- One of two side plates of a robot's upper arm, on the side away from the joint's drive.
- Datum: the shoulder's roll axis; x down the arm, y across it. The plate's inner face lies 32 mm from the arm's middle.
- At x 0 it turns on a 17 × 26 × 5 bearing, whose inner ring sits on the actuator.
- Its lower end holds a bearing block, x 153 to 183, with M4 threads at x 161 and 175, y ±15.
- A cover is screwed to it on the centre line at x 55 and 130, M4. The cover's skin begins 41.5 mm from the arm's middle.
- Worst load: 50 N m across the arm, a push or pull of 750 N at the bearing.
- Damp, no direct rain. 40 a year.

Only 9.5 mm lies between inner face and skin, so the plate is 6 mm thick and the block's screws are countersunk flush. That thickness also holds the 5 mm bearing in a bored seat with a 1 mm lip outside it, and 6 mm of M4 thread for the cover.

I cut the outline from 6061-T6 by laser, then bore the seat to 25.98 mm for a light press, because a laser edge is too rough and inexact for a bearing. The lip's 23 mm opening stops the outer ring from moving outward.

The plate is 50 mm wide with a round head. A window of 51 × 32 mm between the cover screws saves weight. Beside it two strips of 9 × 6 mm remain, and 750 N over them is 7 MPa. The plate turns freely on its bearing, so the drive's torque goes through the opposite plate.

The model, in CadQuery:

```python
"""Upper idler plate."""

import math
import cadquery as cq

CLEAR = {4: 4.5}
BEARINGS = {"6803": (17, 26, 5)}
SEATS = {code: outside - 0.02 for code, (_, outside, _) in BEARINGS.items()}  # N7, a light press
LINK_T = 6

idler = "6803"
plate_w = 50
plate_l = 183
end_bolts = ((161, 175), 15)
cover_bolts = (55, 130)


def sink_of(d):
    """Countersink for an ISO 10642 head."""
    return round(2.24 * math.floor(d) + 0.04, 1)


end_screws = [(x, y) for x in end_bolts[0] for y in (-end_bolts[1], end_bolts[1])]
first, last = cover_bolts[-2] + 12, cover_bolts[-1] - 12

plate = (
    cq.Workplane("XY")
    .moveTo(0, -plate_w / 2)
    .lineTo(plate_l, -plate_w / 2)
    .lineTo(plate_l, plate_w / 2)
    .lineTo(0, plate_w / 2)
    .threePointArc((-plate_w / 2, 0), (0, -plate_w / 2))
    .close()
    .extrude(LINK_T)
)

# Bearing seat, open to the top through a smaller bore
seat = cq.Workplane("XY").circle(SEATS[idler] / 2).extrude(BEARINGS[idler][2])
bore = cq.Workplane("XY").circle(BEARINGS[idler][1] / 2 - 1.5).extrude(LINK_T)
plate = plate.cut(seat).cut(bore)
plate = plate.faces("<Z").edges(cq.selectors.RadiusNthSelector(0)).chamfer(0.3)

# Window between the cover bolts
window = (
    cq.Workplane("XY")
    .center((first + last) / 2, 0)
    .slot2D(last - first, plate_w - 18)
    .extrude(LINK_T)
)
plate = plate.cut(window)

# Countersunk end screws and tapped cover bolts
plate = (
    plate.faces(">Z")
    .workplane(origin=(0, 0, LINK_T))
    .pushPoints(end_screws)
    .cskHole(CLEAR[4], sink_of(CLEAR[4]), 90)
    .faces(">Z")
    .workplane(origin=(0, 0, LINK_T))
    .pushPoints([(x, 0) for x in cover_bolts])
    .hole(4)
)

result = plate
```
